Hold an aileron servo inside the drone's wing, so that a dealer can change it from below.

Datum: the servo's output axis, x along it, y toward the aileron, z up into the wing. The case is 30 mm wide in x, reaches from y −24 to 6 and is 10 mm thick about z 0. Its lugs are 7 mm wide and 2 mm thick, with holes for 2.2 mm screws at y −27.7 and 9.7. The arm is 2.5 mm thick and turns at x 19.25, on one side in the left wing and on the other in the right.

Two ribs face each other at x −33.1 and 33.1. Below, a 54 x 48 mm cover, centred at y −9, sits at z −7.5. Above that there is 20 mm of depth. The servo's lead arrives from −y with its three-pin plug on, up to 8 mm across. Stall puts 63 N on the rod. 240 a year, one design for both wings.

One design for both wings means a frame that is symmetrical left to right, with arm room and a lead way on each side. Sintered PA12 gives pocket, lug seats and tunnels in one piece without tools.

The outline is the cover's, 54 x 48 mm. The pocket is 43 mm wide, which leaves 1 mm beside the arm wherever it turns. A 1.2 mm roof closes the pocket toward the wing, so the frame is 14 mm deep in all.

The lugs bear on seats at z 1, and their screws go up from below into 1.7 mm pilots. Four more pilots at the corners take the cover. Each lead way is 9 mm wide, so the plug passes without being cut off.

Ears reach out to the ribs with 0.1 mm for glue. They are 36 mm long and 5.5 mm thick, 198 mm² each. The rod's 63 N over both is 0.16 MPa, and its lever of some 28 mm adds about 1 MPa, which the bond takes.

The part in CadQuery (millimetres):

```python
"""Servo frame."""

import cadquery as cq

FRAME_EAR = 33
SERVO_FRAME = (54, 48)
SERVO_MID = -9
SERVO_FACE = -7.5
SERVO_FLOOR = 6.5
SERVO_LUGS = [(0, -27.7), (0, 9.7)]
SERVO_COVER_SCREWS = [(x, SERVO_MID + y) for x in (-23.5, 23.5) for y in (-20.5, 20.5)]
SERVO_LEAD_X, SERVO_LEAD_WAY = 11, 9  # a lead passes with its plug on
PILOT = {2.2: 1.7, 2.9: 2.3}  # for thread-forming screws


def block(x0, x1, y0, y1, z0, z1):
    return cq.Workplane("XY").box(x1 - x0, y1 - y0, z1 - z0, centered=False).translate((x0, y0, z0))


def servo_seat():
    """The frame that a servo lies in, and what is cut from it."""
    frame = (
        cq.Workplane("XY", origin=(0, SERVO_MID, SERVO_FACE))
        .rect(*SERVO_FRAME)
        .extrude(SERVO_FLOOR - SERVO_FACE)
        .edges("|Z")
        .fillet(4)
    )
    pocket = (
        block(-21.5, 21.5, -24.5, 8.5, -12, 5.3)
        .cut(block(-4, 4, 6.3, 9, 1, 6))
        .union(block(-4, 4, -31.5, 13.5, -12, 1))
    )
    lug_pilots = cq.Workplane("XY").pushPoints(SERVO_LUGS).circle(PILOT[2.2] / 2).extrude(6.2)
    cover_pilots = (
        cq.Workplane("XY")
        .workplane(offset=-9)
        .pushPoints(SERVO_COVER_SCREWS)
        .circle(PILOT[2.2] / 2)
        .extrude(8.5)
    )
    half = SERVO_LEAD_WAY / 2  # the lead drops into a notch, from which a tunnel leads on
    ways = [
        block(x - half, x + half, y, -24, z, 5.3)
        for x in (SERVO_LEAD_X, -SERVO_LEAD_X)
        for y, z in ((-29, -12), (-35, 5.3 - SERVO_LEAD_WAY))
    ]
    return frame, [pocket, lug_pilots, cover_pilots, *ways]


frame, cuts = servo_seat()
result = frame.union(
    block(-FRAME_EAR, FRAME_EAR, SERVO_MID - 18, SERVO_MID + 18, 1, SERVO_FLOOR)  # ears, bonded to the ribs
)
for tool in cuts:
    result = result.cut(tool)
```
